- Carries a robot joint's drive board, and steadies two cables and an air hose where they leave the hollow joint, which turns ±180°.
- Datum: joint axis; heights from the encoder board that it stands on.
- Drive board: underside at 8 mm, 1.6 thick. Three M3 screws on a 90 mm circle (30°, 150°, 270°) run through to threaded standoffs below. Its centre hole is 38 mm wide, drawn out 6 mm toward −x.
- Out of a 26 mm tube rise a power cable (8 mm, at −4.3, −4.7) and a bus cable (4 mm, at −4.3, 5.2), both turning to −x at 25.6 mm radius until level at 15.1 mm, and a hose (6 mm, at 6, 0), turning toward 340° at 19.2 mm radius until level at 17.6 mm.
- Three more of the same climb beside the motor at y = 79, x = −4.8, 2.8 and 9.3.
- A clamp presses on the three lines from the tube, from 11.1 mm up, with 3 mm thread-forming screws at (−15, ±12.5) and (15, 4).
- Cables are threaded with their contacts on.
- Must insulate. 400 a year.

The part must carry a board, line its hole and bed three lines on curves that run in different directions. A mould could draw all three beds straight up, but for an undercut of 0.4 mm beside the hose's bore. That would have to be filled, and the core, about 11 mm thick, hollowed out against sink marks. Laser-sintered PA12 needs no tool, insulates and takes thread-forming screws, so 400 a year are printed.

Three arms, 6 wide and 3.5 thick, run to 7 mm posts that set the board at 8 mm. The core passes the board's hole with 0.3 mm clearance all round and ends 1.5 mm above the board, where the clamp lands. Its channels follow the cables' bends and are 0.3 mm narrower than the cables, so the clamp squeezes them and their twist ends here.

A window 16.5 mm wide opens the two cable channels upward. With the clamp off, the cables go straight up, contacts first, and are then laid over into their beds. The hose rises in a 7.5 mm bore that opens into this window. Toward +y a comb grips the three risers in open slots, also 0.3 mm narrow.

CAD program (CadQuery, mm):

```python
"""Large cable guide. z = 0 is the joint's output seam; the brief's heights start at z = 226.6, the guide's underside."""

import math
import cadquery as cq

CLEAR = 3.4  # for the standoffs' M3 screws
TUBE_BORE = 26  # cable tube
STANDOFF_CIRCLE = 90
BOARD_HOLE = 38  # centre hole of the drive board
BOARD_NOTCH = 6  # how far that hole is drawn out, under the cables
CLAMP_HEIGHT = 9  # cable clamp
CLAMP_SCREW = (3, 16)  # diameter, length
CLAMP_PAIR = (15, 25)  # the two beside the cables: distance from the axis, spacing
CLAMP_THIRD = (15, 4)  # the one beside the hose
PLUG_HEIGHT = 11  # power plugs
RISER = 79  # where the harness climbs beside the motor
HOSE_HEADING = 340  # the way that the hose leaves the clamp
POWER_D = 8  # cables
BUS_D = 4
GUIDE_ARM, GUIDE_POST, GUIDE_RIM, GUIDE_PLAY, CABLE_SQUEEZE = (6, 3.5), 7, 1.5, 0.6, 0.3  # cable guide
COMB_TOOTH = 1.5
HOSE_LIFT = 8
HOSE_WAY = 7.5
STANDOFF = 8
PCB = 1.6
HOSE_D = 6
BEND = 3.2  # cables' bend radius, in diameters

guide_z = 226.6
board_z = guide_z + STANDOFF
board_top = board_z + PCB
clamp_z = board_top + GUIDE_RIM


def polar(radius, angle):
    return radius * math.cos(math.radians(angle)), radius * math.sin(math.radians(angle))


def facing_up(z):
    return cq.Workplane("XY", origin=(0, 0, z))


standoff_angles = (30, 150, 270)
standoff_spots = [polar(STANDOFF_CIRCLE / 2, angle) for angle in standoff_angles]
clamp_spots = [(-CLAMP_PAIR[0], side * CLAMP_PAIR[1] / 2) for side in (1, -1)] + [CLAMP_THIRD]

# Where each cable lies in the cable tube
aside = TUBE_BORE / 8 + 1
power = (-aside, -0.18 * TUBE_BORE)
bus = (-aside, 0.2 * TUBE_BORE)
air = (0.23 * TUBE_BORE, 0)

# The height at which a cable lies level over the board, and its bend radius
cable_crest = (board_top + PLUG_HEIGHT / 2, BEND * POWER_D)
hose_crest = (board_top + HOSE_LIFT, BEND * HOSE_D)

# The x and the diameter of each cable where it climbs beside the motor
riser_lanes = [
    (-(POWER_D + COMB_TOOTH) / 2, POWER_D),
    ((BUS_D + COMB_TOOTH) / 2, BUS_D),
    (BUS_D + (HOSE_D + 3 * COMB_TOOTH) / 2, HOSE_D),
]

# Comb that grips the risers
width, thick = GUIDE_ARM
left = min(x - d / 2 for x, d in riser_lanes) - COMB_TOOTH
right = max(x + d / 2 for x, d in riser_lanes) + COMB_TOOTH
guide = cq.Workplane("XY", origin=(left, 0, guide_z)).box(right - left, RISER + 1, thick, centered=False)
for x, diameter in riser_lanes:
    slot = diameter - CABLE_SQUEEZE
    guide = guide.cut(facing_up(guide_z).center(x, RISER).slot2D(2 * POWER_D + slot, slot, 90).extrude(thick))

# Arms and posts that carry the drive board
for angle in standoff_angles:
    guide = guide.union(
        facing_up(guide_z)
        .center(*polar(STANDOFF_CIRCLE / 4, angle))
        .slot2D(STANDOFF_CIRCLE / 2 + width, width, angle)
        .extrude(thick)
    )
guide = guide.union(facing_up(guide_z).pushPoints(standoff_spots).circle(GUIDE_POST / 2).extrude(STANDOFF))

# Lining of the board's hole
lining = BOARD_HOLE - GUIDE_PLAY
guide = guide.union(
    facing_up(guide_z)
    .center(-BOARD_NOTCH / 2, 0)
    .slot2D(BOARD_NOTCH + lining, lining)
    .extrude(clamp_z - guide_z)
)

# Channels follow the bend of cables and hose out of the tube, and are narrower than these
for spot, diameter, heading, (z, r) in (
    (power, POWER_D, 180, cable_crest),
    (bus, BUS_D, 180, cable_crest),
    (air, HOSE_D, HOSE_HEADING, hose_crest),
):
    cx, cy = polar(r, heading)
    dx, dy = polar(1, heading + 90)
    guide = guide.cut(
        cq.Workplane("XY", origin=(*spot, z - r))
        .circle((diameter - CABLE_SQUEEZE) / 2)
        .revolve(360, (cx, cy), (cx + dx, cy + dy))
    )

# Opens the cables' channels into beds: with the clamp off, the cables are threaded straight up, contacts first, and laid over
x, (z, r) = power[0], cable_crest
near, far = power[1] - (POWER_D + GUIDE_PLAY) / 2, bus[1] + (BUS_D + GUIDE_PLAY) / 2
mid_x, mid_z = polar(r, 45)
window = (
    cq.Workplane("XZ", origin=(0, far, 0))
    .moveTo(air[0], z - r)
    .lineTo(air[0], z)
    .lineTo(x - r, z)
    .threePointArc((x - r + mid_x, z - r + mid_z), (x, z - r))
    .close()
    .extrude(far - near)
)
guide = guide.cut(window)

# Way of the hose, pilot holes of the clamp's screws, and holes through the posts
guide = guide.cut(facing_up(clamp_z).center(*air).circle(HOSE_WAY / 2).extrude(guide_z - clamp_z))
guide = guide.cut(
    facing_up(clamp_z)
    .pushPoints(clamp_spots)
    .circle(round(0.8 * CLAMP_SCREW[0], 1) / 2)
    .extrude(-(CLAMP_SCREW[1] - CLAMP_HEIGHT + 1.5))
)
guide = guide.cut(facing_up(board_z).pushPoints(standoff_spots).circle(CLEAR / 2).extrude(-STANDOFF))

result = guide
```
